- Purpose: closes the rear end of a toy quadcopter's body and keeps the canopy's back edge down.
- Coordinates in mm: y rearward from the craft's middle, z up from the floor.
- Below: frame edge at z = 20, ending at y = 37.5. It has a 1.6 hole at (x, y) = (0, 32), reached from below, with a recess 3.1 across and 0.5 deep. The 1.4 screw's tip stops at z = 22.4.
- In front: canopy and arm covers end on a plane through y = 28.5 at z = 20, leaning 16° forward. Their outline there is about 25 wide and 9.5 high, and should run on smoothly.
- The canopy's tongue, 6 wide with its top at z = 28.2, reaches back to y = 28.2.
- It goes on last, from above, and must survive 1 m falls.
- 100,000 a year.

One fixing point has to hold this cover and, through it, the canopy. The crown therefore runs forward over the canopy's tongue, with at most a few tenths of a millimetre between them, and the single screw draws the cover down.

It is an ABS moulding with 0.95 mm walls, domed at the end and continuing the body's outline. The front edge leans 16° like its neighbours and stands 0.1 mm off them, so the parts don't bind.

The screw boss is 3 mm across and drops 0.5 mm into the frame's recess, which places the cover. The screw goes 2.9 mm into it, but the last 1.1 mm is its point, so 1.8 mm of full thread bites. The pilot hole goes on well above the screw's tip, up toward the crown, to avoid a thick lump that would leave a sink mark outside. It ends at z = 27.7, which leaves about 1 mm of plastic above it, against 0.95 mm around it. A hole that stopped at z = 27.2 would leave 1.5 mm, which can still sink.

The part in CadQuery (millimetres):

```python
"""Tail cover."""

import math
import cadquery as cq

SEAM = 20  # where frame and covers meet
WALL = 0.95
DRAFT = 1.5
GAP = 0.1  # between covers
TAIL_Y = 37.5
TAIL_JOINT, TAIL_LEAN = 28.5, 16  # where the tail cover meets canopy and arm covers
HOOD = [(-38, 8.2, 3, 2.6, 5.5, 0), (-35, 10.2, 5.7, 2.6, 6.2, 0), (-31, 12.1, 8.2, 2.4, 7.2, 0.5), (-25, 13.9, 10.4, 2.4, 8.6, 1.1), (-15, 15.2, 12.3, 2.4, 9.8, 1.8),
        (-5, 15.8, 13.4, 2.4, 10, 1.7), (7, 15.5, 12.8, 2.4, 9.6, 0.8), (18, 14.4, 11, 2.7, 8.5, 0.2), (27, 13, 9.5, 3, 8, 0), (31, 12.3, 8.9, 3, 8, 0)]
FLUTE_W = 2
PILOT_D = 1.1
BOSS_D = 3
SPIGOT = 0.5
TAIL_SCREWS = [(0, 32)]


def even(rows, count):
    """Rows at even steps, on curves that pass through the given ones and never overshoot them."""
    steps = [math.hypot(b[0] - a[0], max(abs(v - u) for u, v in zip(a[1:4], b[1:4]))) for a, b in zip(rows, rows[1:])]
    rates = [[(v - u) / h for u, v in zip(a, b)] for a, b, h in zip(rows, rows[1:], steps)]
    slopes = [rates[0], *([2 * p * q / (p + q) if p * q > 0 else 0 for p, q in zip(a, b)] for a, b in zip(rates, rates[1:])), rates[-1]]
    out = []
    for i in range(count):
        s, k = i * sum(steps) / (count - 1), 0
        while k < len(steps) - 1 and s > steps[k]:
            s, k = s - steps[k], k + 1
        t, h = s / steps[k], steps[k]
        out.append([(1 + 2 * t) * (1 - t) ** 2 * a + t * (1 - t) ** 2 * h * p + t * t * (3 - 2 * t) * b + t * t * (t - 1) * h * q for a, b, p, q in zip(rows[k], rows[k + 1], slopes[k], slopes[k + 1])])
    return out


def arch(x, y0, y1, high, full, flute_y, flute, *, base, draft, spans):
    """A curve across X, from y1 to y0, that rises from base. full: 2 an ellipse, 4 nearly square."""
    middle, half = (y0 + y1) / 2, (y1 - y0) / 2
    lean, fine = min(draft * high, 0.6 * half), []
    for k in range(401):
        turn = k * math.pi / 400
        rise = math.sin(turn) ** (2 / full) if 0 < k < 400 else 0
        y = (half - lean * rise) * math.copysign(abs(math.cos(turn)) ** (2 / full), math.cos(turn))
        fine.append(cq.Vector(x, middle + y, base + rise * (high - flute * math.exp(-((abs(y) - flute_y) / FLUTE_W) ** 2))))
    run = [0]
    for a, b in zip(fine, fine[1:]):
        run.append(run[-1] + (b - a).Length)
    points, i = [fine[0]], 0
    for k in range(1, spans):
        s = run[-1] * k / spans
        while run[i + 1] <= s:
            i += 1
        points.append(fine[i] + (fine[i + 1] - fine[i]) * ((s - run[i]) / (run[i + 1] - run[i])))
    points.append(fine[-1])
    ways = [cq.Vector(0, -lean, way * high).normalized() * (run[-1] / spans) for way in (1, -1)]
    return cq.Edge.makeSpline(points, tangents=ways, parameters=list(range(spans + 1)), scale=False)


def flowing(rows, wall, count, dome, base=SEAM, past=0.2, spans=26):
    """A smooth half body along X through rows (x, y0, y1, height, fullness, flute), which reaches a little past its base.
    dome: the x at which it closes. With a wall, it is the room inside."""
    def inside(x, column, sign):
        return sign * min(sign * row[column] - math.sqrt(wall ** 2 - (row[0] - x) ** 2) for row in fine if abs(row[0] - x) <= wall)
    past += wall / 5
    x, y0, y1, high, *rest = rows[-1]
    rows = rows + [(x + (dome - x) * (1 - f ** 3) ** 0.45, y0 * f, y1 * f, high * f, *rest) for f in (0.93, 0.8, 0.6, 0.4, 0.25)]
    if wall:
        fine = even(rows, 600)
        end = fine[-1][0] - wall
        rows = [(x, inside(x, 1, -1), inside(x, 2, 1), inside(x, 3, 1), full, flute_y - 0.4 * wall, flute) for x, y0, y1, high, full, flute_y, flute in fine[::-6][::-1] if x <= end]
    rows = [(x, y0, y1, high + past, *rest) for x, y0, y1, high, *rest in even(rows, count)]
    near = [(rows[max(k - 1, 0)], rows[min(k + 1, count - 1)]) for k in range(count)]
    steep = [min(math.hypot(1, max(abs(b[1] - a[1]), abs(b[2] - a[2])) / (b[0] - a[0])), 4) for a, b in near]
    curves = [arch(*row, base=base - past, draft=math.tan(math.radians(DRAFT)) * s, spans=spans) for row, s in zip(rows, steep)]
    return cq.Solid.makeLoft([cq.Wire.assembleEdges([curve, cq.Edge.makeLine(curve.endPoint(), curve.startPoint())]) for curve in curves])


def body_skin(wall=0):
    """The body above the seam, or the room inside it; both reach a little below the seam."""
    rows = [(y, -wide, wide, *upper) for y, wide, *upper in HOOD]
    return cq.Workplane(obj=flowing(rows, wall, 34, dome=TAIL_Y)).rotate((0, 0, 0), (0, 0, 1), 90)


def post(at, d, z0, z1, draft=1):
    """A boss or core pin, d across at z0, that narrows toward z1."""
    high = z1 - z0
    plane = cq.Plane(origin=(*at, z0), xDir=(0.6, 0.8, 0), normal=(0, 0, 1))
    cone = cq.Solid.makeCone(d / 2, d / 2 - high * math.tan(math.radians(draft)), high)
    return cq.Workplane(obj=cone.moved(plane.location))


# above the seam and behind the leaning joint
joint_y, reach = TAIL_JOINT + GAP, 20
tail_space = (
    cq.Workplane("YZ")
    .polyline([
        (joint_y, SEAM),
        (joint_y + reach, SEAM),
        (joint_y + reach, SEAM + reach),
        (joint_y - reach * math.tan(math.radians(TAIL_LEAN)), SEAM + reach),
    ])
    .close()
    .extrude(reach, both=True)
)
tail = body_skin().intersect(tail_space).cut(body_skin(WALL))

# screw bosses under the cover; their ends stand in the frame's recesses
boss_space = body_skin(WALL / 2).union(
    cq.Workplane(origin=(0, (TAIL_JOINT + TAIL_Y) / 2, SEAM)).box(30, TAIL_Y - TAIL_JOINT, 2)
)
for at in TAIL_SCREWS:
    tail = tail.union(post(at, BOSS_D, SEAM - SPIGOT, SEAM + 10, -0.7).intersect(boss_space))

# pilots, cored up toward the wall, so that the outside sinks less
for at in TAIL_SCREWS:
    tail = tail.cut(post(at, PILOT_D + GAP / 2, SEAM - 1, SEAM + 7.7, 0.6))  # leaves about 1 mm under the crown's outside

result = tail
```
